Twenty-six magnets line a steel sleeve in a motor's rotor, and this part spaces their ends evenly and sets their depth, one at each end of the sleeve. With the sleeve's end as zero, its bore is 66 mm, and the magnets, 5.8 mm wide, begin 1 mm inside. They fill the radii from 30.95 to 32.95 mm, alternate in polarity, and are pushed in from the axis outward after this part is fixed. The sleeve goes into a 70 mm shell bore heated to 170 °C, against a shoulder of 68.6 mm bore that should end up 1 mm outside zero. A 61 mm stator passes through and runs inside. Service is from -20 to 115 °C, and 4,000 are needed a year.

Steel here would short-circuit neighbouring magnets, and a plastic ring would touch a shell at 170 °C. Aluminium 6061-T6 avoids both. At 4,000 a year I turn the ring from tube and mill the 26 pockets across its rim, with no mould to pay for.

A 1 mm collar of 69.8 mm stops against the sleeve's end and sets the depth; at the inner end it also spaces the sleeve from the shell's shoulder. The body is 65.95 mm, a sliding fit for glue in the 66 mm bore. Its solid band ends 0.2 mm short of the magnets, and teeth 2.7 mm long reach between them, overlapping by 2.5 mm.

Pockets are 5.95 mm wide, so a magnet can sit at most 0.075 mm off centre. Toward the bore they flare at 45°, which leads each magnet in as it comes from the axis. The teeth taper from 2.0 mm at the sleeve to 0.9 mm at the bore. That bore is 62.4 mm, set back 0.25 mm behind the magnets' faces, with a 0.5 mm chamfer for the stator's entry.

The part in build123d (millimetres):

```python
"""Magnet comb. z = 0 is the collar's outer face; the teeth point to +z."""

import math
from build123d import *

EDGE, LEAD_IN = 0.3, 0.5
SHELL_BORE = 70
POLES = 26
MAGNET_W = 5.8
IRON_BORE = 66
COMB_BORE, COMB_BAND, COMB_TOOTH_L = 62.4, 1.8, 2.7
COMB_D, COLLAR_D, COLLAR_T = IRON_BORE - 0.05, SHELL_BORE - 0.2, 1
POCKET_W = MAGNET_W + 0.15
POCKET_X = math.sqrt(COMB_BORE**2 - POCKET_W**2) / 2 + EDGE  # inside this a pocket flares toward the bore, to lead its magnet in


def turned(profile):
    """The half section of a turned piece, from (diameter, z) corners."""
    with BuildSketch(Plane.XZ) as section:
        Polygon(*[(d / 2, z) for d, z in profile], align=None)
    return section.sketch


top = COMB_BAND + COMB_TOOTH_L
side = [(POCKET_X - 2 * EDGE, POCKET_W / 2 + 2 * EDGE), (POCKET_X, POCKET_W / 2), (COLLAR_D / 2, POCKET_W / 2)]
with BuildPart() as comb:
    revolve(turned([
        (COMB_BORE + 2 * LEAD_IN, 0), (COLLAR_D, 0), (COLLAR_D, COLLAR_T), (COMB_D, COLLAR_T),
        (COMB_D, top - EDGE), (COMB_D - 2 * EDGE, top), (COMB_BORE, top), (COMB_BORE, LEAD_IN),
    ]), Axis.Z)
    with BuildSketch(Plane.XY.offset(COMB_BAND)):
        with PolarLocations(0, POLES):
            Polygon(*[(x, -y) for x, y in side], *side[::-1], align=None)
    extrude(amount=COMB_TOOTH_L, mode=Mode.SUBTRACT)

result = comb.part
```
